- Under each end of a sliding table, this piece lays a thin steel dust band back onto the barrel and keeps dirt from going under the table.
- Dust band: 9 mm wide, its top 24.1 mm above the unit's base when at rest. It lies between edges 9.4 mm apart that rise to 24.2 mm. Under the table it rises in a wave whose foot is 40 mm from the table's middle.
- Table: a pocket open downwards, centred 37.4 mm from the table's middle, 13 mm across the travel and 3.2 mm along it, with 1.5 mm corner radii. Its ceiling is 27.2 mm above the base.
- It must not drop out of the pocket.
- Load: only the band's own spring and its rubbing, at 0.5 m/s over 264 mm, in dust and without oil.
- Make 6,000 a year, two for each unit.

The lip's height matters most. Its tip sits at 24.2 mm, 0.1 mm above the resting band. At 37.4 mm from the table's middle the band is just starting to rise into its wave, and its spring should lift it the last few hundredths against the lip. There it is wiped without being pinched on the barrel.

The lip is 9 mm long, as wide as the band, and stays between the barrel's edges. It is 0.5 mm high with 45° flanks, so it leads the band under in both directions.

PA6 is softer than the steel band and tough enough for small press ribs, and 6,000 a year pays for a mould. The body is 11.4 x 3 x 2.5 mm, easy in its pocket. A rib near each end measures 3.4 mm across against the pocket's 3.2 mm. The ribs crush as the piece is pressed in, and wedge in the pocket's rounded corners. The 0.8 mm left at each end gives room for the gate's stub.

The part in FreeCAD (millimetres):

```python
"""Scraper, lip down as in the table. The origin is at the middle of its pocket, on the body's underside,
24.7 mm above the unit's base; x runs across the travel."""

import FreeCAD as App
import Part
from FreeCAD import Vector

DUST_W = 9
INLAY_W = 3.2
INLAY_PLAY, RIB_R, CRUSH, GATE_ROOM = 0.1, 0.4, 0.1, 0.8
SCRAPER_L = 13
SCRAPER_H = 2.5
SCRAPER_LIP = 0.5


def inlay(pocket_length, ribs, height):
    """A moulding that is easy in its pocket, and grips it by crush ribs.
    Those at its corners wedge in the pocket's round ends, which leave room for the gate's stub."""
    length = pocket_length - 2 * GATE_ROOM
    width = INLAY_W - 2 * INLAY_PLAY
    span = length - 2 * RIB_R  # between the centres of the end ribs
    body = Part.makeBox(span, width, height, Vector(-span / 2, -width / 2, 0))

    y = INLAY_W / 2 + CRUSH - RIB_R
    slots = []
    for i in range(ribs):
        x = -span / 2 + i * span / (ribs - 1)
        outline = Part.Wire([
            Part.LineSegment(Vector(x + RIB_R, -y, 0), Vector(x + RIB_R, y, 0)).toShape(),
            Part.Arc(Vector(x + RIB_R, y, 0), Vector(x, y + RIB_R, 0), Vector(x - RIB_R, y, 0)).toShape(),
            Part.LineSegment(Vector(x - RIB_R, y, 0), Vector(x - RIB_R, -y, 0)).toShape(),
            Part.Arc(Vector(x - RIB_R, -y, 0), Vector(x, -y - RIB_R, 0), Vector(x + RIB_R, -y, 0)).toShape(),
        ])
        slots.append(Part.Face(outline).extrude(Vector(0, 0, height)))
    return body.multiFuse(slots).removeSplitter()


scraper = inlay(SCRAPER_L, 2, SCRAPER_H)
top = 1.8 / 2
tip = top - SCRAPER_LIP  # 45 degree flanks
lip = Part.Face(Part.makePolygon([
    Vector(-DUST_W / 2, -top, 0),
    Vector(-DUST_W / 2, -tip, -SCRAPER_LIP),
    Vector(-DUST_W / 2, tip, -SCRAPER_LIP),
    Vector(-DUST_W / 2, top, 0),
    Vector(-DUST_W / 2, -top, 0),
])).extrude(Vector(DUST_W, 0, 0))
scraper = scraper.fuse(lip).removeSplitter()

result = scraper
Part.show(result)
```
